- One of two hinged blades on a drone propeller that turns clockwise seen from above.
- The pair should lift about 71 N for 2 N m at 5,500 rpm; bursts reach 6,100 rpm.
- Pivot: an upright sleeve, 9.9 mm outside, 22 mm from the shaft.
- Height at the pivot: 10 mm between two plates, shared with two 1 mm shims (16 mm outside) and a spring washer 0.8 mm high.
- A fixed block, 15 mm wide, has its face 13.3 mm from the pivot on the shaft's side. The blade must fold back past 86° either way, and the block stops it there.
- The next rotor's shaft is 612 mm away, with a propeller of the same size.
- Sun, dust and crop spray.
- 1,200 a year.

At 1,200 a year a twisted blade pays for a mould, and 30% glass-filled nylon gives it stiffness. It is gated at the root so that the fibres run along the blade.

The tip lies 280 mm from the shaft, which leaves 52 mm to the next propeller. Pitch is 203 mm from radius 90 outward and flattens toward the root. Seen from above, the blade is 53 mm wide at radius 90 (a chord of 56 mm along its slope) and 7 mm at the tip; its thickness, measured upright, falls from 4.4 to 1.3 mm. Edges are 0.9 mm, blunt enough to fill.

About 42 g centred 119 mm out pulls 0.042 x 0.119 x 639² = 2.0 kN at 6,100 rpm. Over the eye, 9.9 x 7.2 mm, that is 29 MPa. The 7.2 mm boss fills the height left by shims and spring; the root round it is 6 mm thick.

The root's 13 mm radius swings past the block with 0.3 mm to spare. A flat 0.6 mm deep at its back keeps the gate's stub clear too.

CAD program (FreeCAD, mm):

```python
"""Clockwise blade. The origin is on the pivot's axis, halfway up the boss; x points away from the shaft, z up. Radii count from the shaft."""

import math
import FreeCAD as App
import Part
from FreeCAD import Vector

PROP_R, PROP_PITCH = 280, 203
PIVOT_R, BLADE_ROOT_R, BLADE_ROOT_T, BLADE_SHANK = 22, 13, 6, 15
BLADE_EYE, BLADE_T = 10.1, 7.2  # the boss between the washers
GATE_FLAT = 0.6  # on the root's back: the gate's vestige stays inside the circle that swings past the fixed block
WASHER_D = 16
BLADE_EDGE = 0.9  # blunt enough for filled nylon
BLADE_ROWS = [  # radius, leading edge, trailing edge, thickness, share of the full pitch
    (46, 13.5, -14.5, 5.6, 0.2), (58, 16, -20, 5, 0.55), (72, 19, -28, 4.5, 0.88), (90, 21, -32, 4.4, 1), (115, 21, -31, 4.2, 1), (145, 19, -28, 3.8, 1),
    (180, 17, -24, 3.3, 1), (215, 14, -20, 2.8, 1), (245, 11, -16, 2.3, 1), (265, 7, -13, 1.9, 1), (275, 3, -11, 1.6, 1), (PROP_R, -2, -9, 1.3, 1)]


def blade_stations(hand):
    """Across the blade at each station: points of the mean line with the half thickness there. The leading edge is at hand * y."""
    shares = [0, 0.04, 0.14, 0.3, 0.5, 0.75, 1]
    yield [(Vector(BLADE_SHANK, hand * BLADE_ROOT_R * (1 - 2 * s), 0), BLADE_ROOT_T / 2) for s in shares]
    for radius, lead, trail, thick, twist in BLADE_ROWS:
        slope, chord, flat = twist * PROP_PITCH / (2 * math.pi * radius), lead - trail, (1 - twist) ** 2
        edge = BLADE_EDGE + (thick - BLADE_EDGE) * flat
        yield [(Vector(radius - PIVOT_R, hand * (lead - s * chord), slope * (lead - s * chord) + 0.14 * twist * chord * s * (1 - s)),
                (edge + (thick - edge) * 2.6 * math.sqrt(s) * (1 - s)) / 2) for s in shares]


def spline(points):
    curve = Part.BSplineCurve()
    curve.interpolate(Points=points, Parameters=[float(i) for i in range(len(points))])
    return curve.toShape()


hand = -1

sections = []
for station in blade_stations(hand):
    back, face = ([p + Vector(0, 0, side * half) for p, half in station] for side in (1, -1))
    sections.append(Part.Wire([spline(back), Part.makeLine(back[-1], face[-1]), spline(face[::-1]), Part.makeLine(face[0], back[0])]))
blade = Part.makeLoft(sections, True, False, False, 8)

z = -BLADE_ROOT_T / 2
arc = Part.Arc(Vector(0, BLADE_ROOT_R, z), Vector(-BLADE_ROOT_R, 0, z), Vector(0, -BLADE_ROOT_R, z)).toShape()
shank = Part.makePolygon([Vector(0, -BLADE_ROOT_R, z), Vector(BLADE_SHANK, -BLADE_ROOT_R, z),
                          Vector(BLADE_SHANK, BLADE_ROOT_R, z), Vector(0, BLADE_ROOT_R, z)])
root = Part.Face(Part.Wire([arc] + shank.Edges)).extrude(Vector(0, 0, BLADE_ROOT_T))
root = root.cut(Part.makeBox(BLADE_ROOT_R, 2 * BLADE_ROOT_R, 2 * BLADE_ROOT_T,
                             Vector(GATE_FLAT - 2 * BLADE_ROOT_R, -BLADE_ROOT_R, -BLADE_ROOT_T)))

part = root.fuse(Part.makeCylinder(WASHER_D / 2, BLADE_T, Vector(0, 0, -BLADE_T / 2))).removeSplitter()
part = part.cut(Part.makeCylinder(BLADE_EYE / 2, 2 * BLADE_T, Vector(0, 0, -BLADE_T)))

result = part.fuse(blade).removeSplitter()
Part.show(result)
```
